- Braces an upright column on a sliding carriage and carries the housing of a hand crank beside it.
- Datum: the carriage plate's top and rear end; distances run forward, up and out from the tool's middle.
- Carriage plate: 15 mm thick. Column: 12 mm thick, flush with the rear end. Both have their side faces 82 out.
- Crank housing: its joint face is 90 out, from 9 to 62 below the datum. It has two upright lands, 0 to 12 and 68 to 82 forward.
- Crank axis: 27 forward, 37 below. A screw head 8.5 across circles it at 3 mm radius and reaches in to 87.5 out.
- The fixed bed's side is 80 out.
- A 9 mm stud crosses 35 forward, 50.5 to 56.5 up. A cross plate's lower rear edge comes down to 50 forward, 15.5 up.
- Load: 25 N on the crank's knob, 180 mm outside the housing's joint face.
- Clean room; 20 a year.

The knob's 25 N at 180 mm puts 4.5 Nm into this plate, which must also hold the column square. I make it one flat piece of 8 mm 6061, milled and anodised, that spans carriage, column and housing.

Three M5 screws go into the carriage plate and three into the column. Four more hold the housing from the inner face. The bed passes only 2 mm from that face, so their heads are sunk 0.2 mm below it; 2.8 mm of plate remains under them. Two reamed 4 mm holes take the housing's dowels and fix the crank's place.

The front edge is hollowed to a radius of 76 mm. This leaves about 12 mm round the stud and 4 mm to the cross plate; a straight brace would stand in the cross plate's way.

The crank pin's head sweeps a radius of 3 + 4.25 = 7.25 mm. An 18 mm hole clears it by 1.75 mm.

The part in FreeCAD (millimetres):

```python
"""Near gusset. It reaches down beside the bed and carries the crank housing.

The sizes are in the tool's layout: x runs to the rear, y from the tool's middle away from the operator, z up.
The brief's datum lies there at x = 791, z = 71. The finished plate has its origin on that datum,
in its inner face, 82 out from the middle: forward is -x, out is -y.
"""

import math

import FreeCAD as App
import Part
from FreeCAD import Vector

Y = Vector(0, 1, 0)
CLEARANCE_DRILL = {2.5: 2.9, 3: 3.4, 4: 4.5, 5: 5.5, 6: 6.6, 8: 9}
COUNTERBORE = {3: 6, 4: 7.5, 5: 9, 6: 11, 8: 15}
CAP = "ISO4762"
HEADS = {  # diameter, height, key
    CAP: {3: (5.5, 3, 2.5), 4: (7, 4, 3), 5: (8.5, 5, 4), 6: (10, 6, 5), 8: (13, 8, 6)},
}
HEAD_UNDER = 0.2  # of a sunk head, below the face

# An ISO 2338 pin: the gusset slips on with this play.
DOWEL_D, DOWEL_PLAY = 4, 0.02
HOUSING_DOWEL_Z = 36
CARRIAGE_X, CARRIAGE_HALF, CARRIAGE_Z = (524, 791), 82, (56, 71)
COLUMN_X = (779, CARRIAGE_X[1])
GUSSET_T, GUSSET_FRONT, GUSSET_TOP, GUSSET_R, GUSSET_TOE = 8, 696, 148, 76, 10
GUSSET_Y = CARRIAGE_HALF + GUSSET_T
GUSSET_HOLES = [(x, 64.5) for x in (703, 738, 773)] + [(sum(COLUMN_X) / 2, z) for z in (77, 109, 141)]
CRANK_PIN_ROOM = 18  # in the near gusset, for the pin's head
CRANK_X = 764
CRANK_Z = 34
HOUSING_X, HOUSING_Z = (709, CARRIAGE_X[1]), (9, 62)
WELL_X = (723, 779)
HOUSING_SCREW_X, HOUSING_SCREW_Z = [sum(arm) / 2 for arm in zip(HOUSING_X, WELL_X)], (22, 50)


def drill(places, way, d, start, end):
    """Holes from start to end below each of the places, which face along way."""
    return [Part.makeCylinder(d / 2, end - start, place - way * start, way * -1) for place in places]


def clearance_holes(mouths, way, d):
    """Holes for cap screws through the gusset, their heads just under its face."""
    sink = HEADS[CAP][d][1] + HEAD_UNDER
    return drill(mouths, way, CLEARANCE_DRILL[d], sink, GUSSET_T) + drill(mouths, way, COUNTERBORE[d], 0, sink)


def gusset(y, bottom):
    """The plate in the layout's x and z, extruded from y toward the operator."""
    toe = Vector(GUSSET_FRONT + GUSSET_TOE, y, CARRIAGE_Z[1])
    head = Vector(COLUMN_X[0] - 1, y, GUSSET_TOP)
    outline = Part.makePolygon([
        toe,
        Vector(GUSSET_FRONT, y, CARRIAGE_Z[1]),
        Vector(GUSSET_FRONT, y, bottom),
        Vector(COLUMN_X[1], y, bottom),
        Vector(COLUMN_X[1], y, GUSSET_TOP),
        head,
    ])
    # the arc hollows the plate between head and toe
    chord = toe - head
    sagitta = GUSSET_R - math.sqrt(GUSSET_R**2 - (chord.Length / 2) ** 2)
    middle = (head + toe) * 0.5 + chord.cross(Y).normalize() * sagitta
    arc = Part.Arc(head, middle, toe).toShape()
    return Part.Face(Part.Wire(outline.Edges + [arc])).extrude(Y * -GUSSET_T)


gusset_screws = [Vector(x, -GUSSET_Y, z) for x, z in GUSSET_HOLES]
housing_screws = [Vector(x, -CARRIAGE_HALF, z) for x in HOUSING_SCREW_X for z in HOUSING_SCREW_Z]
housing_dowels = [Vector(x, -CARRIAGE_HALF, HOUSING_DOWEL_Z) for x in HOUSING_SCREW_X]

holes = clearance_holes(gusset_screws, Y * -1, 5)
holes += clearance_holes(housing_screws, Y, 5)
holes += drill(housing_dowels, Y, DOWEL_D + DOWEL_PLAY, 0, GUSSET_T)
holes += drill([Vector(CRANK_X, -GUSSET_Y, CRANK_Z)], Y * -1, CRANK_PIN_ROOM, 0, GUSSET_T)

plate = gusset(-CARRIAGE_HALF, HOUSING_Z[0]).cut(holes)

# from the layout to the gusset's own frame
at = Vector(CARRIAGE_X[1], -CARRIAGE_HALF, CARRIAGE_Z[1])
result = plate.translated(at * -1)
Part.show(result)
```
